A 1 kg rover hangs from its parachute by two uprights that stand back to back on its top deck. This is the front one; the rear one already exists.

Measured from the plane where the two backs touch, and from the deck's top face:

- M3 screws come up through the deck 8.5 and 22 mm forward, with nuts on top (5.5 mm across flats).
- The rear upright has a 4 mm eye at a height of 26 mm and a 3.4 mm hole at 10 mm. Both must line up.
- Three 1 mm nylon lines are tied through the eyes.
- The parachute opens with 50 N upward. Either upright must hold it alone if the lines settle on one side.
- No more than 70 mm of height is free above the deck.
- Outdoor use; one a year.

The pull acts in the upright, but the nearest screw is 8.5 mm forward, so the foot has to carry bending. A bent strip of 1.5 mm stainless 304 does this in one piece, laser-cut with its holes and folded once. It needs no coating outdoors.

I make the strip 11 mm wide. At the first screw hole 7.6 mm of width is left, and 50 N on a lever of 7.75 mm gives 388 / 2.85 = 136 N/mm². The steel yields at about 205.

The inside bend radius is 1.5 mm, so the foot is flat from 3 mm on and the first nut sits clear of the bend. Both ends are rounded to the strip's width. The foot ends 5.5 mm past its outer screw, and the upright is 32 mm high, which leaves 4 mm of metal above the eye.

A laser-cut edge is square and can cut a 1 mm nylon line when the parachute opens, which drops the rover. So I round the upright's two holes to a radius of 0.5 mm on both faces, and they are polished smooth after cutting. That leaves 0.5 mm of straight bore in the middle of the sheet, and 3.5 mm of metal above the eye at the faces.

The lines run through both uprights, so I ask the rear upright's designer to round its two holes to 0.5 mm on both faces and polish them too. Until that is done, its edges can still cut a line.

The part in CadQuery (millimetres):

```python
"""Front anchor."""

import cadquery as cq

M3_CLEAR = 3.4
ANGLE_T, ANGLE_W, ANGLE_R = 1.5, 11, 1.5
ANCHOR_RISE = 32
ANCHOR_EYES = [(10, M3_CLEAR), (26, 4)]
EYE_EDGE_R = 0.5  # polished smooth, so that the edges can't cut the parachute's lines
FRONT_FOOT, FRONT_FOOT_HOLES = 27.5, (8.5, 22)


def steel_angle(foot, foot_holes, rise, eyes):
    """A round-ended strip, its back on x = 0 and its foot along +x."""
    knee = ANGLE_R + ANGLE_T
    angle = (
        cq.Workplane("XZ")
        .center(knee, knee)
        .circle(knee)
        .circle(ANGLE_R)
        .extrude(ANGLE_W / 2, both=True)
        .intersect(cq.Workplane("XY").box(knee, ANGLE_W, knee, centered=(False, True, False)))
    )
    legs = (
        (cq.Plane((0, 0, 0), (1, 0, 0), (0, 0, 1)), foot, [(a, M3_CLEAR) for a in foot_holes]),
        (cq.Plane((0, 0, 0), (0, 0, 1), (1, 0, 0)), rise, eyes),
    )
    for plane, length, holes in legs:
        leg = (
            cq.Workplane(plane)
            .moveTo(knee, -ANGLE_W / 2)
            .lineTo(length - ANGLE_W / 2, -ANGLE_W / 2)
            .threePointArc((length, 0), (length - ANGLE_W / 2, ANGLE_W / 2))
            .lineTo(knee, ANGLE_W / 2)
            .close()
        )
        for a, d in holes:
            leg = leg.moveTo(a, 0).circle(d / 2)
        angle = angle.union(leg.extrude(ANGLE_T))
    return angle


FRONT_ANCHOR = (FRONT_FOOT, FRONT_FOOT_HOLES, ANCHOR_RISE, ANCHOR_EYES)

# Only the upright's holes carry lines; the foot's holes lie below the bend's end
result = (
    steel_angle(*FRONT_ANCHOR)
    .edges("%CIRCLE")
    .filter(lambda e: e.IsClosed() and e.Center().z > ANGLE_R + ANGLE_T)
    .fillet(EYE_EDGE_R)
)
```
